A curved sensor board is glued on the end of a hub motor's windings. Its solder joints must not touch the copper. Design the layer between them. Radii are from the motor's axis.
- Copper at the windings' end: from 30.5 to 42.3 mm.
- Board: a 94° arc from 24.5 to 46 mm.
- Three sensors stand in the stator below. Their legs, 0.4 mm thick, rise to the board at 44.5 mm.
- The board's cable is soldered at 27.5 mm, and comes up from below.
- Above the copper there is 7 mm up to a turning cover, for this layer and the 1.6 mm board.
- 36 V supply, up to 80 °C, glued on both faces, no load.
- Quantity: 240 a year.

PET sheet of 0.5 mm insulates far more than 36 V, bears 80 °C and takes little of the height. It takes adhesive on both faces and is cut by laser, so no die is needed for 240 pieces.

The shape is a plain arc of 94°, as long as the board, so that its ends also line the two up when they are glued. Its radii are set by what must be covered and what must pass. From 30 to 43 mm it covers the copper with at least 0.5 mm to spare on each side. The outer edge stays 1.3 mm inside the sensors' legs, and the inner edge 2.5 mm outside the middle of the cable's joints. Legs and cable therefore go past the edges, and the piece needs no holes that would have to be threaded over them.

The part in build123d (millimetres):

```python
"""Hall insulator."""

import math
from build123d import *

SLOTS = 27
HALL_ARC = 94
HALL_AT = [90 + k * 3 * 360 / SLOTS for k in (-1, 0, 1)]
INSULATOR_R, INSULATOR_T = (30, 43), 0.5  # between the windings and the Hall board


def sector(inner, outer, arc, plane=Plane.XY):
    """Part of a ring, about the sketch's x axis."""
    with BuildSketch(plane) as sketch:
        Circle(outer)
        Circle(inner, mode=Mode.SUBTRACT)
        Polygon((0, 0), *[polar(4 * outer, a) for a in (-arc / 2, 0, arc / 2)], align=None, mode=Mode.INTERSECT)
    return sketch.sketch


def polar(radius, angle):
    return radius * math.cos(math.radians(angle)), radius * math.sin(math.radians(angle))


with BuildPart() as insulator:
    extrude(sector(*INSULATOR_R, HALL_ARC, Plane.XY.rotated((0, 0, HALL_AT[1]))), INSULATOR_T)

result = insulator.part
```
